An electrical cabinet sits inside a greenhouse gantry's truss, between two chords with 300 mm clear between them, and this part is its floor. It rests on two 30 mm square cross tubes, 280 mm either side of the cabinet's middle. Four M6 bolts pass down through it into them, 70 mm either side of the centre line. The same bolts hold a loaded tray, 700 x 230 mm and 11 kg, which stands on spacers 10 mm high over sealing washers of 11 mm outside diameter. Walls of 2 mm aluminium sheet are welded round the floor's edge, and their cable fittings reach up to 16 mm inward at the ends. The lid overhangs the walls by 6 mm a side. Hosing down must not let water in. Make 20 a year.

The tray's weight goes through the spacers straight into the cross tubes, so the floor is clamped there and hardly bends. What it must do is stay flat under four seals and take a weld all round. I use 3 mm 5052 sheet, which welds to the 2 mm walls and resists damp and fertiliser.

The outline is 760 x 260 mm. Inside the walls that leaves 28 mm at each end of the tray, enough for the cable fittings, and 13 mm along each side. With the lid's overhang the cabinet is 272 mm wide and still drops between the chords.

Everything is laser-cut in one pass: the outline with 2 mm corners and four 6.6 mm holes at ±280 and ±70 mm. The holes are small enough for an 11 mm sealing washer to cover. There are no other openings in the floor.

The part in FreeCAD (millimetres):

```python
"""Cabinet floor."""

import FreeCAD as App
import Part
from FreeCAD import Vector

SEAT_HOLE_Y = 70
CAB_L = 760
CAB_W = 260
CAB_FLOOR_T = 3
CAB_FIX_X = 280
SIDES = (-1, 1)


def grid(dx, dy):
    return [(sx * dx / 2, sy * dy / 2) for sx in SIDES for sy in SIDES]


def holes(d, points):
    """Round holes through the floor."""
    return [Part.makeCylinder(d / 2, CAB_FLOOR_T + 2, Vector(x, y, -1)) for x, y in points]


floor = Part.makeBox(CAB_L, CAB_W, CAB_FLOOR_T, Vector(-CAB_L / 2, -CAB_W / 2, 0))
corners = [
    e
    for e in floor.Edges
    if e.BoundBox.ZLength > CAB_FLOOR_T / 2
]
floor = floor.makeFillet(2, corners)

result = floor.cut(holes(6.6, grid(2 * CAB_FIX_X, 2 * SEAT_HOLE_Y)))
Part.show(result)
```
